- This is the moving handle of a hand tube bender. It presses the tube into a fixed former and carries the pointer marks.
- Datum: its pivot axis; z = 0 slides on a link; the former's axis is at (−46.9, −3.3) when the handle is on its stop.
- Link: 18 mm wide, 8 mm thick, below z = 0, running to the former's axis. Its −y edge is the stop.
- Pin: 7.9 mm; 14 mm head, underside at z = 15.9, over a 15 mm washer 1.2 mm high.
- Tubes of 9.53, 7.94 and 6.35 mm, parallel to y: x = −23.1, −22.1 and −21.1; z = 8.2, 18.8 and 28. They push toward +x with 520, 360 and 215 N near y = −34, and slide.
- Former: reaches x = −21.9; scale at z = 34.
- Hand: 130 N, about 140 mm from the pin.
- At 100° of bend, the other grip's near side runs from (−53, −94) to (−40, −164). Fingers need 50 mm.
- Length marks for a 24.8 mm bend radius.
- Yearly need: 30,000, for damp vans.

The tube's push decides the head. An upright wall carries three straight grooves, 0.18 mm clear of the tubes. It is 6 mm thick at the top and slopes to about 10.5 mm at its foot, where the bending is greatest, yet stays clear of the pin's head. The grooves flare by 10° at the leading end, because the tube slides there under load and a plain edge would scrape it.

A lug 5 mm deep hangs beside the link and stops on its edge. The washer seat at z = 14.7 leaves the 1.2 mm asked for.

The grip is cranked 15° away from the other handle, which leaves about 60 mm for fingers. Its I-section bears about 50 MPa under 130 N.

All this suits die-cast aluminium A380, painted, with one slide for the wall's face and grooves. Pockets core the head from below. Four ticks on top lie 0, 10.3, 14.2 and 24.8 mm from the zero line.

The model, in CadQuery:

```python
"""Shoe handle."""

from math import cos, pi, radians, sin, sqrt, tan
import cadquery as cq

TUBES = [(9.53, 23.8, 8.2), (7.94, 24.8, 18.8), (6.35, 25.8, 28)]
GROOVE_PLAY, SHOE_GAP = 0.08, 0.1  # on the tube's radius, 0.05 once painted; between tube and shoe
CREST_R = 0.5
LAG = 4
GRIP_Z, PART_Z, DECK_Z, PAD_Z, SCALE_Z = 1.5, 7.5, 14, 15, 34  # grip's underside, parting, grip's top, pad, scale face
DRAFT, CORE_DRAFT, EDGE_R, CORNER_R = 2, 4, 0.8, 1.5
GRIP_W, TIP_R, TIP_SLANT = 12.7, 2, 45
RIM, PANEL_DEPTH, PANEL_DRAFT, PANEL_R = 2.2, 3, 8, 1.5  # sunk panel of each grip
BORE = 8  # reamed
SEAT_D, SEAT_Z = 15.5, 14.7  # spring washer's seat, spot-faced to this height over the sole
TICK_W, TICK_DEPTH, TICK_DRAFT = 0.8, 0.4, 20
MARK_DEPTH = 0.2  # round ejector marks
POCKET_R = 2
CHANNEL_Z = 6
REACH = 40  # outlines run out this far where another feature trims them
LINK_PITCH, SHOE_R, BOSS_R = 47, 27, 9  # from the centre pin: shoe pin, shoe's face
CENTRE_X, CENTRE_Y = -LINK_PITCH * cos(radians(LAG)), -LINK_PITCH * sin(radians(LAG))
FACE_X = CENTRE_X + SHOE_R
SHOE_NOSE, SHOE_END, SHOE_END_ANGLE, SHOE_CORNER = 110, 41.5, 260, 3  # the shoe's two ends
SHOE_TOP, SHOE_SLOPE, SHOE_FILLET = 6, 13, 4  # its scale face and sloping back
CRANK, CRANK_Y, SHOE_GRIP = 15, -38.5, 135  # the grip's angle, start and length
WAIST, WAIST_R, THROAT_R = 10, 55, 6  # blends from the head into the grip
PANEL_START, PANEL_RAMP, SOLE_END, SOLE_RAMP = 5, 15, 13, 25  # along the grip, and their slopes
MARK_R, SHOE_TICK = TUBES[1][1], 3  # the shoe's marks suit the middle groove; their length
SHOE_TICKS = [MARK_R * k for k in (0, tan(pi / 8), pi / 2 - 1, 1)]  # zero, 45 degree line, right and left marks
LEAD_Y, LEAD_L, LEAD_ANGLE = -34, 8, 10  # each groove flares at its leading end
SHOE_MARK, SHOE_MARK_D = (0.2, -18), 6.5
SHOE_POCKETS = [(-11.5, -4, 7, 10), (-6.5, -26.5, 17, 23), (-1.5, -14, 7, 13)]  # middle, width and length
SHOE_POCKET_Z = 11.5  # their depth
LUG_X, LUG_L, LUG_W, LUG_H = -13, 11, 4, 5  # stop lug
LINK_W = 18


def polar(radius, angle):
    return cq.Vector(radius * cos(radians(angle)), radius * sin(radians(angle)), 0)


def lean(height, angle):
    return height * tan(radians(angle))


def edge(distance, angle, origin=(0, 0)):
    """The straight line that faces this angle, at this distance from the origin."""
    normal = polar(1, angle)
    return normal, distance + normal.dot(cq.Vector(origin))


def meet(a, b):
    """The point where two lines cross."""
    (m, c), (n, d) = a, b
    det = m.x * n.y - m.y * n.x
    return cq.Vector((c * n.y - d * m.y) / det, (d * m.x - c * n.x) / det, 0)


def outline(*sides):
    """The face inside these (line, radius), anticlockwise; each radius rounds the corner where its line starts."""
    lines, radii = zip(*sides)
    corners = [meet(a, b) for a, b in zip(lines[-1:] + lines[:-1], lines)]
    bends = []
    for before, corner, after, radius in zip(corners[-1:] + corners[:-1], corners, corners[1:] + corners[:1], radii):
        u, v = (before - corner).normalized(), (after - corner).normalized()
        half = u.getAngle(v) / 2
        start, end = corner + u * (radius / tan(half)), corner + v * (radius / tan(half))
        middle = corner + (u + v).normalized() * (radius / sin(half) - radius)
        bends.append((start, middle, end, radius))
    path = cq.Workplane("XY").moveTo(end.x, end.y)
    for start, middle, end, radius in bends:
        path = path.lineTo(start.x, start.y)
        if radius:
            path = path.threePointArc(middle, end)
    return cq.Sketch().face(path.close().val())


def drafted(shape, z0, z1, angle=DRAFT, radius=0):
    """The shape at height z0, drawn to z1 with its sides leaning in and its far edges rounded."""
    prism = cq.Workplane("XY").placeSketch(shape).extrude(abs(z1 - z0), taper=angle)
    if radius:
        prism = prism.faces(">Z").edges().fillet(radius)
    if z1 < z0:
        prism = prism.mirror("XY")
    return prism.translate((0, 0, z0))


def disc(diameter, at=(0, 0)):
    return cq.Sketch().push([at]).circle(diameter / 2)


def tick(length, start):
    """A scale mark that runs along +x from start, sunk in the scale face."""
    mark = drafted(cq.Sketch().rect(length, TICK_W), SCALE_Z, SCALE_Z - TICK_DEPTH, TICK_DRAFT)
    return mark.translate((start + length / 2, 0, 0))


def grip_edge(across):
    """A line along the shoe's grip, this far outward of its middle."""
    return edge(across, CRANK, (0, CRANK_Y))


def grip_end(along):
    """A line across the shoe's grip, this far along it."""
    return edge(along, CRANK - 90, (0, CRANK_Y))


def grip_point(along, z=0):
    return cq.Vector(0, CRANK_Y, z) + polar(along, CRANK - 90)


def above(point, normal):
    """The space over a ramp that crosses the grip at this point."""
    plane = cq.Plane(point, polar(1, CRANK), normal)
    return cq.Workplane(plane).rect(8 * REACH, 8 * REACH).extrude(4 * REACH)


tip = grip_point(SHOE_GRIP) - polar(GRIP_W / 2, CRANK)
nose, face, end = edge(BOSS_R, SHOE_NOSE), edge(SHOE_CORNER / 2 - FACE_X, 180), edge(SHOE_END, SHOE_END_ANGLE)
head = [(edge(BOSS_R, -WAIST), WAIST_R), (nose, BOSS_R), (face, SHOE_CORNER), (end, SHOE_CORNER),
        (grip_edge(-GRIP_W / 2), THROAT_R)]
body = outline((edge(0, CRANK - TIP_SLANT, tip), TIP_R), (grip_edge(GRIP_W / 2), TIP_R), *head)
sole = outline((grip_end(SOLE_END), 0), (grip_edge(GRIP_W / 2), 0), *head)
panel = outline((edge(-RIM, CRANK - TIP_SLANT, tip), PANEL_R), (grip_edge(GRIP_W / 2 - RIM), TIP_R),
                (grip_end(PANEL_START), CORNER_R), (grip_edge(RIM - GRIP_W / 2), CORNER_R))

# Grip and boss, with a sole that runs out into the grip, and a pad under the pin's head
rise = above(grip_point(SOLE_END, 2 * GRIP_Z), polar(lean(1, SOLE_RAMP), CRANK + 90) + cq.Vector(0, 0, 1))
shoe = (
    drafted(body, PART_Z, DECK_Z, radius=EDGE_R)
    .union(drafted(body, PART_Z, GRIP_Z, radius=EDGE_R))
    .union(drafted(sole, PART_Z, 0, radius=EDGE_R).intersect(rise))
    .union(drafted(disc(2 * BOSS_R), PART_Z, PAD_Z, radius=EDGE_R / 2))
)

# The sunk panel, which rises in a ramp toward the head
ramp = above(grip_point(PANEL_START, DECK_Z), polar(lean(1, PANEL_RAMP), CRANK - 90) + cq.Vector(0, 0, 1))
shoe = shoe.cut(drafted(panel, DECK_Z, DECK_Z - PANEL_DEPTH, PANEL_DRAFT, EDGE_R).intersect(ramp))

# The shoe: a wall with a sloping back
slope = edge(0, SHOE_SLOPE, (FACE_X + SHOE_TOP, SCALE_Z))
profile = outline((edge(PART_Z, 90), 0), (edge(0, 0), 0), (edge(DECK_Z, 90), 0), (slope, SHOE_FILLET),
                  (edge(SCALE_Z, 90), 0), (edge(REACH, 180), 0))
plan = outline((nose, 0), (face, SHOE_CORNER), (end, SHOE_CORNER), (edge(-BORE / 2, 0), 0))
back = cq.selectors.DirectionSelector(cq.Vector(cos(radians(SHOE_SLOPE)), 0, sin(radians(SHOE_SLOPE))))
wall = (
    cq.Workplane("XZ", origin=(0, 2 * REACH, 0))
    .placeSketch(profile)
    .extrude(4 * REACH)
    .intersect(drafted(plan, PART_Z, SCALE_Z))
    .faces(back)
    .edges("<Y or >Y")
    .fillet(EDGE_R)
)
shoe = shoe.union(wall)

# Its face and three straight grooves
grooves = cq.Workplane("XZ", origin=(0, 2 * REACH, 0)).moveTo(FACE_X - REACH, 0).lineTo(FACE_X, 0)
for tube, radius, z in TUBES:
    x, r = CENTRE_X + radius + SHOE_GAP, tube / 2 + GROOVE_PLAY
    half = sqrt(r**2 - (FACE_X - x) ** 2)
    grooves = grooves.lineTo(FACE_X, z - half).threePointArc((x + r, z), (FACE_X, z + half))
crests = cq.selectors.BoxSelector((FACE_X - 0.01, -3 * REACH, 0.1), (FACE_X + 0.01, 3 * REACH, SCALE_Z - 0.1))
grooves = (
    grooves.lineTo(FACE_X, SCALE_Z)
    .lineTo(FACE_X - REACH, SCALE_Z)
    .close()
    .extrude(4 * REACH)
    .edges("|Y")
    .edges(crests)
    .fillet(2 * CREST_R)
)
shoe = shoe.cut(grooves)

# The leading end of each groove bears the load as it slides: a flare keeps it from scraping the tube
for tube, radius, z in TUBES:
    flare = cq.Solid.makeCone(
        tube / 2,
        tube / 2 + lean(LEAD_L, LEAD_ANGLE),
        LEAD_L,
        cq.Vector(CENTRE_X + radius + SHOE_GAP, LEAD_Y, z),
        cq.Vector(0, -1, 0),
    )
    shoe = shoe.cut(cq.Workplane(obj=flare))

# The stop lug lies against the link's leading edge
lug = (
    drafted(cq.Sketch().rect(LUG_L, LUG_W), 0, -LUG_H, radius=EDGE_R)
    .translate((LUG_X, -(LINK_W + LUG_W) / 2, 0))
    .rotate((0, 0, 0), (0, 0, 1), LAG)
)
shoe = shoe.union(lug)

# Pockets in the underside keep the walls even
shoe = shoe.cut(drafted(panel, 0, CHANNEL_Z, CORE_DRAFT, EDGE_R))
pockets = cq.Sketch()
for x, y, width, length in SHOE_POCKETS:
    pockets = pockets.push([(x, y)]).rect(width, length).reset()
pockets = pockets.clean().vertices().fillet(POCKET_R).reset()
shoe = shoe.cut(drafted(pockets, 0, SHOE_POCKET_Z, CORE_DRAFT, EDGE_R))

# Scale, ejector mark, and the pivot bore with its washer seat
for y in SHOE_TICKS:
    shoe = shoe.cut(tick(SHOE_TICK + 1, FACE_X - 1).translate((0, CENTRE_Y - y, 0)))
shoe = shoe.cut(drafted(disc(SHOE_MARK_D, SHOE_MARK), DECK_Z, DECK_Z - MARK_DEPTH, TICK_DRAFT))
shoe = (
    shoe.copyWorkplane(cq.Workplane("XY", origin=(0, 0, PAD_Z)))
    .pushPoints([(0, 0)])
    .cboreHole(BORE, SEAT_D, PAD_Z - SEAT_Z)
)

result = shoe
```
